Skeleton of a robot's head: everything in the head is fastened to it, and it nods on the neck, 35° down and 20° up. The head weighs about 2.5 kg.

Datum: the nodding axis, on the head's mid-plane.
- Neck post: 11 mm wide, 13 over its bush flanges; hinge pin 6 mm in diameter and 30 long.
- Nodding actuator: its ball is bolted with M3 from the left, 61 mm behind and 50 above. The ball is 10 mm wide, so its middle lies 10.5 to the left. 340 N peak.
- Two cameras, 24 mm square, 26 mm to each side, 93 ahead and 96 above, looking 15° down.
- Helmet sides: feet 30 mm out, at 17 behind and 152 above, and at 35 behind and 60 above.
- Helmet back: feet 79 mm behind, at 116 and 68 above.
- Neck sleeve of rubber, 1.6 mm thick: its top edge is an oval 136 wide and 150 deep, from 36 below the axis in front to 12 above it behind.
- The helmet leaves 190 mm above the axis.

20 a year.

The mounting points face in five directions and one of them follows a slanted oval. Milled, that would be several pieces; in printed PA12 it is one. At the hinge the loads allow plastic: the pin bears on 8.4 mm at each side of the neck. 340 N plus the head's 25 N makes 365 N, but the actuator pulls 10.5 mm left of the middle and the two bearing lengths are 21.6 mm apart, so the left one takes 365 / 2 + 340 × 10.5 / 21.6 = 348 N. That gives 348 / (8.4 × 6) = 6.9 MPa.

The spine is an 11 mm thick plate on the mid-plane, in line with the neck post. Two windows lighten it. At the bottom it widens to a 30 mm hub with a 13.2 mm slot, which leaves 0.1 mm to each bush flange.

A bar 80 mm wide in front tilts both cameras by 15°. Round 9 mm arms reach out to the helmet's side feet, with 1.7 mm holes for thread-forming screws. The actuator's hole is 10 mm wide and takes a glued-in steel plug, 11 mm long and tapped M3, since that joint is loaded in both directions. A heat-set insert would be too weak: the force acts 5 mm outside the plate, and plastic creeps away under the screw's clamping, so an insert 4 mm in diameter and 6 long would press on its hole with 340 / (4 × 6) + 6 × 340 × 8 / (4 × 6²) = 128 MPa, where PA12 yields at about 45. The plug brings the pressure down to 340 / (10 × 11) + 6 × 340 × 10.5 / (10 × 11²) = 21 MPa, and the screw clamps the ball against steel. The plug is turned 0.1 mm smaller than its hole, for the glue.

An oval rim round the hub carries the rubber sleeve, which is taped round its outside with its edge under a 1.6 mm lip. The rim is open behind, where the actuator passes.

The rim hangs on a crossbar under the hub, which reaches down to 20 mm below the axis, so that it runs into the rim's inner wall. A bar that ended 12 mm below the axis would meet only the rim's top, on about 3 × 8 mm at each end. A pull of 50 N from the sleeve at the rim's rear ends, 75 mm behind, would put 50 × 75 / (2 × 3 × 8² / 6) = 59 MPa there, more than PA12 bears. In the wall, each joint measures about 12 × 6.5 mm, and the same pull twists it with 50 × 75 / (2 × 0.24 × 12 × 6.5²) = 15 MPa. The wall itself, at least 5.4 mm thick and 10 high, is bent with 50 × 75 / (2 × 5.4 × 10² / 6) = 21 MPa.

The bar's lower rear edge is bevelled. With the head nodded 35° down, a square edge would swing to 16 mm behind the axis, into the head's cable; the bevelled one stays within 12.

The model, in CadQuery:

```python
"""Head carrier. Measured from the floor under the standing robot: z is up, the face looks toward -y, and the robot's left is +x. The nodding axis lies at y = 5, z = 1600."""

import math
import cadquery as cq

NOD_Y = 5
NOD_Z = 1600
RUBBER = 1.6  # bellows
POST_D = 9
HELMET_POSTS = ((22, 1752), (40, 1660))
SKULL_POSTS = (1716, 1668)
WRIST_LUG = 5.5
BUSH_FLANGE = 1
NOD_ROD_Y, NOD_ROD_Z = 66, 1650


def side(x):
    """A workplane of (y, z) at x, which extrudes toward +x."""
    return cq.Workplane("YZ", origin=(x, 0, 0))


AROUND = 32


def section(z, x0, x1, y0, y1, slope):
    """Points round a section that leans with y."""
    points = []
    for k in range(AROUND):
        angle = math.tau * (k + 3.5) / AROUND
        x = (x0 + x1) / 2 + (x1 - x0) / 2 * math.cos(angle)
        y = (y0 + y1) / 2 + (y1 - y0) / 2 * math.sin(angle)
        points.append(cq.Vector(x, y, z + slope * y))
    return points


def hoop(points):
    return cq.Edge.makeSpline(points, periodic=True, parameters=list(range(len(points) + 1)))


def ruled(rings):
    """The solid inside straight bands from ring to ring, round a closed run of rings."""
    hoops = [hoop(r) for r in rings]
    faces = [cq.Face.makeRuledSurface(a, b) for a, b in zip(hoops, hoops[1:] + hoops[:1])]
    return cq.Solid.makeSolid(cq.Shell.makeShell(faces)).fix()


NECK_TOP, NECK_LEAN, NECK_CUFF = (1584, -68, 68, -62, 88), 0.32, 7

half, cheek = WRIST_LUG, WRIST_LUG + BUSH_FLANGE + 0.1

carrier = (
    side(-half)
    .polyline([(-14, 1618), (24, 1618), (NOD_ROD_Y + 8, 1643), (84, 1660), (84, 1724), (30, 1762), (-84, 1710), (-80, 1684)])
    .close()
    .extrude(2 * half)
)
carrier = carrier.edges(cq.selectors.NearestToPointSelector((0, NOD_ROD_Y + 8, 1643))).fillet(4)
carrier = carrier.edges(cq.selectors.NearestToPointSelector((0, 30, 1762))).fillet(8)

for corners, radius in (
    ([(2, 1636), (26, 1672), (16, 1736), (-62, 1696)], 6),
    ([(42, 1674), (70, 1672), (70, 1716), (32, 1740)], 5),
):
    carrier = carrier.cut(side(-half).polyline(corners).close().extrude(2 * half).edges("|X").fillet(radius))

# the nodding lugs: a round of radius 10 on the axis, with tangents to two of radius 2
tangent = math.atan2(28, 16) - math.acos((10 - 2) / math.hypot(16, 28))
c, s = math.cos(tangent), math.sin(tangent)
carrier = carrier.union(
    cq.Workplane("YZ", origin=(-15, NOD_Y, NOD_Z))
    .moveTo(-10 * c, 10 * s)
    .threePointArc((0, -10), (10 * c, 10 * s))
    .lineTo(16 + 2 * c, 28 + 2 * s)
    .tangentArcPoint((16, 30), relative=False)
    .lineTo(-16, 30)
    .tangentArcPoint((-16 - 2 * c, 28 + 2 * s), relative=False)
    .close()
    .extrude(30)
)

# runs into the rim's wall; bevelled behind, to clear the head's cable
carrier = carrier.union(
    side(-64)
    .polyline([(NOD_Y - 6, 1580), (NOD_Y, 1580), (NOD_Y + 6, 1588), (NOD_Y + 6, 1594), (NOD_Y - 6, 1594)])
    .close()
    .extrude(128)
)
carrier = carrier.cut(
    cq.Workplane(origin=(-cheek, -30, 1570)).box(2 * cheek, 70, 48, centered=False)
)

# holds the bellows; open behind for the actuator
z, x0, x1, y0, y1 = NECK_TOP
rims = [
    section(z + up, x0 + inset, x1 - inset, y0 + inset, y1 - inset, NECK_LEAN)
    for inset, up in ((RUBBER, -NECK_CUFF), (RUBBER, 0), (0, 0), (0, 3), (7, 3), (7, -NECK_CUFF))
]
cuff = cq.Workplane(obj=ruled(rims)).cut(
    cq.Workplane(origin=(-24, 40, 1580)).box(48, 60, 50, centered=False)
)
carrier = carrier.union(cuff)

# the cameras look 15 degrees down
camera_bar = (
    cq.Workplane()
    .box(80, 8, 26, centered=(True, False, True))
    .edges("|Y")
    .fillet(4)
    .rotate((0, 0, 0), (1, 0, 0), 15)
    .translate((0, -88, 1696))
)
carrier = carrier.union(camera_bar)

carrier = carrier.union(side(-30).pushPoints(HELMET_POSTS).circle(POST_D / 2).extrude(60))
for x in (-30, 30 - 9):
    carrier = carrier.cut(side(x).pushPoints(HELMET_POSTS).circle(1.7 / 2).extrude(9))
carrier = carrier.cut(
    cq.Workplane("XZ", origin=(0, 84, 0))
    .pushPoints([(0, high) for high in SKULL_POSTS])
    .circle(1.7 / 2)
    .extrude(9)
)

# for a glued-in steel plug, tapped M3
carrier = carrier.cut(side(-half).center(NOD_ROD_Y, NOD_ROD_Z).circle(10 / 2).extrude(2 * half))

result = carrier.cut(side(-15).center(NOD_Y, NOD_Z).circle(6 / 2).extrude(30))
```
